An open gear pair beside a cart's drive wheel needs a trough below it that keeps grease in and floor dirt out. Heights and lengths are from the wheel's axis, which runs 200 mm above the floor; widths from the wheel's middle.

1. Gear: tip radius 142, from 152 to 202 across.
2. Pinion: tip radius 50, its axis 184 along the cart at axle height, teeth from 149 to 205 across.
3. Room across: tyre up to 125, a steel cheek from 215. Beside the pinion, from 238 to 284 along the cart and up to 95 above and below the axis, a cover plate on the cheek starts at 213.5.
4. Fixing: upright plates with outer faces 240 before and behind the axis. Each has two M8 threads, 160 up, at 150 and 192 across.
5. At least 50 mm above the floor.
6. A side wall is welded on next to the tyre; the cheek closes the other side.
7. It comes off downward for cleaning and inspection; fresh grease reaches the pinion through a pipe from outside.
8. 80 a year.

Height is scarce: only 8 mm lie between the gear's tips and the ground clearance. Thin sheet leaves the most air, so I fold the trough from 2 mm S235. Its floor is 146 mm below the axis inside and 148 outside. The gear passes with 4 mm to spare and the guard hangs 52 mm above the floor.

Two upright legs lie flat on the end plates and reach 180 mm up, 20 past the screws. Inside them the pinion has 6 mm of room. Between legs and floor the sheet slopes at 45 degrees, clear of both gears, so four bends of 45 degrees make the whole shape.

It is 84 wide, which leaves 4 mm to the tyre and 2 mm to the cheek, but only 0.5 mm to the cover plate at the leg next to the pinion. The trough is therefore pushed toward the tyre while its bolts are tightened. Left open, the 2 mm at the cheek would be a slit at floor level, which lets grease out and dirt in. So a bead of oil-resistant sealant fills it along the whole edge. It is pressed in from outside once the bolts are tight, on faces wiped free of grease, smoothed flush with the sheet and left to set before the gears turn. At the lower bend away from the pinion the cheek's rounded corner ends up to 3 mm short of the sheet, and the bead bridges that gap too. It is laid anew at each refitting.

Four 9 mm holes take the M8 bolts from outside, and with the bolts out and the bead cut the trough drops straight down. It is 328 mm high and has only 52 mm below it, so the cart must first be raised by 280 mm and set on stands. A pit won't do: the trough hangs 4 mm from the tyre, so the wheel would stand on the pit's very edge.

The part in build123d (millimetres):

```python
"""Gear guard. X runs along the cart and Y up, both from the wheel's axis; Z runs across from the guard's middle, which lies 171 mm from the wheel's middle."""

from itertools import pairwise
from build123d import *

Z = Vector(0, 0, 1)


def grid(xs, ys):
    return [(x, y) for x in xs for y in ys]


def both(size):
    return -size, size


END_PLATE_Y = 220
END_PLATE_T = 20
GUARD_T = 2
GUARD_W = 84  # ends 2 short of the cheek; a bead of sealant fills the slit
GUARD_LOW = 147
GUARD_SCREW_UP = 160
GUARD_SCREW_HALF = 21
GUARD_HALF = END_PLATE_Y + END_PLATE_T + GUARD_T / 2
GUARD_LINE = [(-GUARD_HALF, GUARD_SCREW_UP + 20), (-GUARD_HALF, 70 - GUARD_LOW), (70 - GUARD_HALF, -GUARD_LOW)]
GUARD_LINE += [(-y, z) for y, z in reversed(GUARD_LINE)]
CLEAR = {3: 3.2, 5: 5.5, 6: 6.6, 8: 9, 10: 11, 12: 13.5, 16: 17.5, 20: 22}


def outline(corners):
    """A sketch through corners (x, y), each rounded by its third size if it has one."""
    with BuildSketch() as sketch:
        with BuildLine():
            Polyline(*[corner[:2] for corner in corners], close=True)
        make_face()
        for x, y, *radius in corners:
            if radius:
                fillet(sketch.vertices().sort_by_distance((x, y, 0))[0], radius[0])
    return sketch.sketch


def folded(line, thickness, radius):
    """The edge-on sketch of a sheet that is bent along a middle line, with one inside radius."""
    points = [Vector(*p) for p in line]
    ways = [(b - a).normalized() for a, b in pairwise(points)]
    left, right = [], []
    for point, before, after in zip(points, ways[:1] + ways, ways + ways[-1:]):
        shift = Z.cross(before + after) * (thickness / 2 / (1 + before.dot(after)))
        turn = round(before.cross(after).Z, 6)
        for face, corner, inside in ((left, point + shift, turn > 0), (right, point - shift, turn < 0)):
            face.append((corner.X, corner.Y, radius if inside else radius + thickness) if turn else (corner.X, corner.Y))
    return outline(right + left[::-1])


with BuildPart() as guard:
    extrude(folded(GUARD_LINE, GUARD_T, GUARD_T), GUARD_W / 2, both=True)
    with Locations(Plane.YZ), Locations(grid([GUARD_SCREW_UP], both(GUARD_SCREW_HALF))):
        Hole(CLEAR[8] / 2)

result = guard.part
```
